Needed: the housing of a small air gripper, 100 a year. It is the cylinder and also carries two swinging jaws. Datum: centre of the rear face, x forward; sizes in mm.

- Piston 18.95 with O-ring 16 x 1.8; its back travels from x 3 to 7.2, against a pad 15 x 1.
- Screwed rod guide, x 15.2 to 30.5: diameter 19.95, O-ring 17.6 + 2 x 1.5, stop cone at x 21.5, then M22 x 1. A driver 13 wide moves ahead of it.
- Jaws 6.35 thick at z ±7.975, on 3.18 pins at x 37.6, y ±13.8. Each pin turns with its jaw; 143 N, or 285 N if one jaw takes it all.
- Air to 10 bar; M5 fittings on the -y face at x 4 and 16.4.
- A Hall sensor on the rear reads the piston's magnet through 2.5 at most.
- Mounting faces -z and +y, 17.78 from the axis: 8-32 on a 22.23 square centred at x 16.4, 1/8 in pins at x 11.6 (y or z 12.7) and x 21.2 (-12.7). Similar patterns on the rear, centred.
- Fingers sweep beyond x 43.

A magnet must be read through the rear, so the bore is blind and the metal non-magnetic. I mill the body from 6061-T6 and hard-anodise it, which gives piston and pins a hard surface to run on.

The rear wall is 2 mm behind the pad. At 10 bar it sees about 0.75 × (7.55 / 2)² = 11 MPa.

The bore opens in steps: 19.05, 20, 21 at the thread crests and 22.2 mm, with cones between. The piston seal, 19.6 mm over its cord, passes the front port untouched in the 20 mm step, and the guide's 20.6 mm ring passes the thread.

Two slots of 6.45 mm give the jaws 0.1 mm of play and leave a 9.5 mm web, which the bore cuts away in the middle for the driver. The pins run in 3.25 mm holes without bushes, at an average of 285 / (3.18 × 15.8) = 5.7 MPa if one jaw takes it all.

Each mounting face has two threads of its square, enough for a plate and clear of each other. The body ends at 42 mm.

The part in build123d (millimetres):

```python
"""Body."""

import math
from build123d import *

LEAD = 0.3  # lead-in chamfer
DOWN = (Align.CENTER, Align.CENTER, Align.MAX)
M5 = (5, 0.8, 4.2)
M22 = (22, 1, 21)  # fine pitch
UNC8 = (4.166, 0.794, 3.4)  # 8-32 UNC
PIN_SLIP = 3.2
PIN_RUN = 3.25
BODY_W, BODY_L = 35.56, 42
SIDE = BODY_W / 2
PIVOT_X, PIVOT_Y = 37.6, 13.8
WEB, SLOT_W, SLOT_X = 9.5, 6.45, 31  # two jaw slots, one each side of the web
JAW_Z = (WEB + SLOT_W) / 2
BORE, FLOOR_X, BORE_END = 19.05, 2.4, 14.4  # the cylinder, from its blind end
SEAT_D, SEAT_X = 20, 21.5  # the front port opens into the guide's seat, where the piston seal passes it untouched
CONE_ANGLE = 30  # cones lead each seal in, and the rod guide stops on the one at SEAT_X
CONE = 0.5 / math.tan(math.radians(CONE_ANGLE))  # their length for each mm of diameter
TAPPED_X = 23.9  # end of the rod guide's thread, whose crests are wider than both seals
MOUTH_D, MOUTH_X = 22.2, 30.5  # lets the rod guide pass the jaw slots
PAD_OD = 15
PAD_SINK = 0.4
PAD_SEAT = PAD_OD + 0.1
PORTS_X = (4, 16.4)  # M5 ports: the rear one opens the jaws, the front one closes them
PORT_THREAD, PORT_DRILLED, ORIFICE = 5, 6.3, 1.5
PATTERN_X, PATTERN = 16.4, 22.23  # centre and side of the 8-32 thread pattern
DOWEL_ALONG, DOWEL_ACROSS = 9.525, 25.4
THREAD_DEPTH, THREAD_DRILLED, DOWEL_DEPTH = 7.1, 8.5, 5
TOP_THREADS = [(PATTERN_X + s * PATTERN / 2, s * PATTERN / 2) for s in (-1, 1)]  # x, y
TOP_DOWELS = [(PATTERN_X + s * DOWEL_ALONG / 2, -s * DOWEL_ACROSS / 2) for s in (-1, 1)]
BACK_THREADS = [(PATTERN_X + s * PATTERN / 2, PATTERN / 2) for s in (-1, 1)]  # x, z
BACK_DOWELS = TOP_DOWELS  # x, z
REAR_THREADS = [(s * PATTERN / 2, -s * PATTERN / 2) for s in (-1, 1)]  # y, z
REAR_DOWELS = [(s * DOWEL_ALONG / 2, s * DOWEL_ACROSS / 2) for s in (-1, 1)]  # y, z


def half_section(points):
    """Half the section of a turned piece about z, through points (diameter, z)."""
    with BuildSketch(Plane.XZ, mode=Mode.PRIVATE) as flat:
        Polygon(*[(d / 2, z) for d, z in points], align=None)
    return flat.sketch


def tapped(thread, depth, drilled):
    """A blind tapped hole at each current location."""
    Cylinder(thread[0] / 2, depth, align=DOWN, mode=Mode.SUBTRACT)
    Cylinder(thread[2] / 2, drilled, align=DOWN, mode=Mode.SUBTRACT)


def bored(d, depth, lead=LEAD):
    """A hole with a lead-in at each current location."""
    Cylinder(d / 2, depth, align=DOWN, mode=Mode.SUBTRACT)
    Cone(d / 2, d / 2 + lead, lead, align=DOWN, mode=Mode.SUBTRACT)


def facing(normal, points):
    """A location at each point, with z along the face's outward normal."""
    return [Plane(p, z_dir=normal).location for p in points]


with BuildPart() as body:
    Box(BODY_L, BODY_W, BODY_W, align=(Align.MIN, Align.CENTER, Align.CENTER))
    cylinder = half_section([
        (0, FLOOR_X - PAD_SINK), (PAD_SEAT, FLOOR_X - PAD_SINK), (PAD_SEAT, FLOOR_X), (BORE, FLOOR_X), (BORE, BORE_END),
        (SEAT_D, BORE_END + (SEAT_D - BORE) * CONE), (SEAT_D, SEAT_X), (M22[2], SEAT_X + (M22[2] - SEAT_D) * CONE),
        (M22[2], TAPPED_X), (M22[0], TAPPED_X), (M22[0], MOUTH_X - (MOUTH_D - M22[0]) * CONE), (MOUTH_D, MOUTH_X),
        (MOUTH_D, BODY_L - LEAD), (MOUTH_D + 2 * LEAD, BODY_L), (0, BODY_L)])
    revolve(Rot(0, 90, 0) * cylinder, Axis.X, mode=Mode.SUBTRACT)
    with BuildSketch(Plane.XZ):  # jaw slots, with a lead-in
        with Locations((0, JAW_Z), (0, -JAW_Z)):
            Polygon((SLOT_X, -SLOT_W / 2), (BODY_L - LEAD, -SLOT_W / 2), (BODY_L, -SLOT_W / 2 - LEAD),
                    (BODY_L, SLOT_W / 2 + LEAD), (BODY_L - LEAD, SLOT_W / 2), (SLOT_X, SLOT_W / 2), align=None)
    extrude(amount=SIDE, both=True, mode=Mode.SUBTRACT)
    for face in (-1, 1):
        with Locations(facing((0, 0, face), [(PIVOT_X, s * PIVOT_Y, face * SIDE) for s in (-1, 1)])):
            bored(PIN_RUN, SIDE)
    with Locations(facing((0, -1, 0), [(x, -SIDE, 0) for x in PORTS_X])):
        tapped(M5, PORT_THREAD, PORT_DRILLED)
        Cylinder(ORIFICE / 2, SIDE, align=DOWN, mode=Mode.SUBTRACT)
    with Locations(facing((0, 0, -1), [(x, y, -SIDE) for x, y in TOP_THREADS])
                   + facing((0, 1, 0), [(x, SIDE, z) for x, z in BACK_THREADS])
                   + facing((-1, 0, 0), [(0, y, z) for y, z in REAR_THREADS])):
        tapped(UNC8, THREAD_DEPTH, THREAD_DRILLED)
    with Locations(facing((0, 0, -1), [(x, y, -SIDE) for x, y in TOP_DOWELS])
                   + facing((0, 1, 0), [(x, SIDE, z) for x, z in BACK_DOWELS])
                   + facing((-1, 0, 0), [(0, y, z) for y, z in REAR_DOWELS])):
        bored(PIN_SLIP, DOWEL_DEPTH)

result = body.part
```
